Two battery packs lie flat on a drone's lower deck sheet. Each is 200 mm wide, 600 long, 46 high and 11.5 kg, and is screwed down at its ends only. Along each long side we want something that leads the pack into place and stops it from shifting sideways in a hard landing, taken as 2 g, or 226 N on one side.

Beside the pack there are 17 mm free before the next frame member; overhead, the floor is 50 mm above the sheet. The sheet is 1 mm 5052 aluminium. Pressed grooves cross it at right angles to the pack, 18 mm wide and every 80 mm, one of them 8 mm from the pack's middle. Make it suit all four places: 480 a year.

A plain angle does this: 1 mm 5052, laser-cut and bent once, of the same alloy as the deck so the two don't corrode each other. No tool is needed beyond the brake.

Both legs are 16 mm. The upright stands 0.5 mm from the pack and the foot points away from it, which uses 16.5 of the 17 mm. The length is 260 mm. The foot is weakest at its two rivets, where only some 25 mm of its length works round each: 50 x 1² / 6 = 8.3 mm³ in all. If the whole 226 N pushed at the upright's top edge, bending there would be 226 x 16 / 8.3 mm³ = 436 MPa, and the foot would yield. But the pack's side is flat, so as the upright leans away the push drops to just above the bend, about 2 mm up. That leaves 226 x 2 / 8.3 mm³ = 54 MPa, well below the yield of about 190 MPa.

Two 3 mm rivets hold the foot, 120 mm either side of the guide's middle, which sits over a groove. That is halfway between grooves, so both sit on flat sheet. The piece is symmetrical end to end, and turning it round serves the pack's other side.

CAD program (FreeCAD, mm):

```python
"""Battery guide."""

import math

import FreeCAD as App
import Part
from FreeCAD import Vector

PLATE_T = 1
GUIDE_L, GUIDE_LEG, GUIDE_HOLE, GUIDE_RIVETS = 260, 16, 10, (-120, 120)
RIVET_HOLE = 3.1
UP = Vector(0, 0, 1)


def bent(leg, t, y):
    """The section of an angle of sheet, with its outside corner on the y axis. Its bend has an inside radius of t."""
    c = 2 * t  # centre of the bend, in x and z
    outer = c - 2 * t * math.sqrt(0.5)
    inner = c - t * math.sqrt(0.5)
    edges = [
        Part.LineSegment(Vector(0, y, leg), Vector(0, y, c)),
        Part.Arc(Vector(0, y, c), Vector(outer, y, outer), Vector(c, y, 0)),
        Part.LineSegment(Vector(c, y, 0), Vector(leg, y, 0)),
        Part.LineSegment(Vector(leg, y, 0), Vector(leg, y, t)),
        Part.LineSegment(Vector(leg, y, t), Vector(c, y, t)),
        Part.Arc(Vector(c, y, t), Vector(inner, y, inner), Vector(t, y, c)),
        Part.LineSegment(Vector(t, y, c), Vector(t, y, leg)),
        Part.LineSegment(Vector(t, y, leg), Vector(0, y, leg)),
    ]
    return Part.Face(Part.Wire([e.toShape() for e in edges]))


guide = bent(GUIDE_LEG, PLATE_T, -GUIDE_L / 2).extrude(Vector(0, GUIDE_L, 0))
holes = [Part.makeCylinder(RIVET_HOLE / 2, PLATE_T, Vector(GUIDE_HOLE, y, 0), UP) for y in GUIDE_RIVETS]
guide = guide.cut(holes)

result = guide
Part.show(result)
```
